- Holds two spring-loaded handles shut at their tails, and is worked by a finger. It must stay where the finger leaves it, or it can swing into the other handle's way during a cut.
- It hinges in two 1.5 mm holes in line, in the side walls of a pocket 10.6 mm wide at the holes and 10.9 mm wide 6 mm above them; the walls' outer faces are 14 mm apart. It has to be fitted from inside the pocket.
- Datum: the hole axis, with the handles in the latched position; up is square to the lip's top.
- Catch: a lip on the other handle, its top 37.9 mm above the axis and reaching from 0.2 to 4.5 mm outboard. On the inboard side it drops 2 mm down a steep ramp. The latch must pass round that handle's end.
- A full squeeze brings the lip 2.3 mm closer, to free the latch.
- Load: about 1.4 N, plus knocks in a tool bag.
- Rain and wet hands.
- One per tool, 50,000 tools a year.

The load is tiny, so a bent wire does the whole job with no separate hinge pin. I use 1.2 mm stainless spring wire, 301, which stands rain and is springy enough for its ends to be squeezed together and released into the holes from inside. Once fitted, the ends reach 6.9 mm from the middle, just short of the walls' outer faces.

Bent to its fitted shape, the latch would swing loose, because its knees, 5 mm above the holes, would only just touch the pocket's walls. So the model shows the free shape, with each leg splayed 9° further at `LATCH_KINK`. That sets each knee 4.4 mm further out. The wire gives at about 0.7 N/mm there, so in the pocket each knee presses on its wall with 4.4 × 0.7 = 3 N. At a friction of 0.2, the two hold the latch with 2 × 0.2 × 3 × 5 = 6 N·mm about the holes. Its own weight, 0.9 g at 22 mm, turns it with only 0.2 N·mm, so it stays where it is put.

Both legs are cranked outboard by about 7 mm, which carries them round the end of the other handle. At the top they turn back inboard and then down, so the crossbar's underside lies almost 2 mm below the lip's top, behind the ramp. The 2.3 mm gained by a full squeeze is enough to lift it clear.

The crossbar is narrower than the legs' spread. Every bend has the same 1.8 mm centreline radius, so one tool on the wire former makes them all.

The model, in CadQuery:

```python
"""Latch, in its free shape, with the legs splayed. Once fitted, the origin is on the hole axis, X outboard and Y up; latched, it leans 1.3 degrees further inboard than drawn."""

import math

import cadquery as cq

LATCH_WIRE, LATCH_R = 1.2, 1.8
LATCH_KINK = (6.7, 33.3, 4.3)
LATCH_LEG = [(0, 0, 6.9), (0, 0, 3.3), (-1.4, 5, 4.9), (2.5, 11.7, 4.6), (7.1, 28, 4.6), LATCH_KINK, (6.3, 38.6, 4.3),
             (1, 38.7, 4.3), (-0.4, 36.7, 2.1)]  # end to crossbar, as fitted
LATCH_SPREAD = 9  # degrees that the free legs splay further at the kink, so that their knees press on the pocket's walls


def fillet_polyline(points, radius):
    """Open 3D polyline with every inner corner rounded."""
    pts = [cq.Vector(*p) for p in points]
    edges = []
    start = pts[0]
    for before, corner, after in zip(pts, pts[1:], pts[2:]):
        u = (before - corner).normalized()
        v = (after - corner).normalized()
        half = u.getAngle(v) / 2
        setback = radius / math.tan(half)
        arc_start = corner + u * setback
        arc_mid = corner + (u + v).normalized() * (radius / math.sin(half) - radius)
        arc_end = corner + v * setback
        edges.append(cq.Edge.makeLine(start, arc_start))
        edges.append(cq.Edge.makeThreePointArc(arc_start, arc_mid, arc_end))
        start = arc_end
    edges.append(cq.Edge.makeLine(start, pts[-1]))
    return cq.Wire.assembleEdges(edges)


def wire(points, d, radius):
    direction = cq.Vector(*points[1]) - cq.Vector(*points[0])
    profile = cq.Workplane(cq.Plane(origin=points[0], normal=direction))
    return profile.circle(d / 2).sweep(fillet_polyline(points, radius))


def splayed(x, y, z):
    """A point of the fitted leg below the kink, swung outward about the kink."""
    angle = math.radians(LATCH_SPREAD)
    down, out = LATCH_KINK[1] - y, z - LATCH_KINK[2]
    return (x, LATCH_KINK[1] - down * math.cos(angle) + out * math.sin(angle),
            LATCH_KINK[2] + down * math.sin(angle) + out * math.cos(angle))


FREE_LEG = [splayed(*p) if p[1] < LATCH_KINK[1] else p for p in LATCH_LEG]
LATCH_PATH = FREE_LEG + [(x, y, -z) for x, y, z in reversed(FREE_LEG)]

result = wire(LATCH_PATH, LATCH_WIRE, LATCH_R)
```
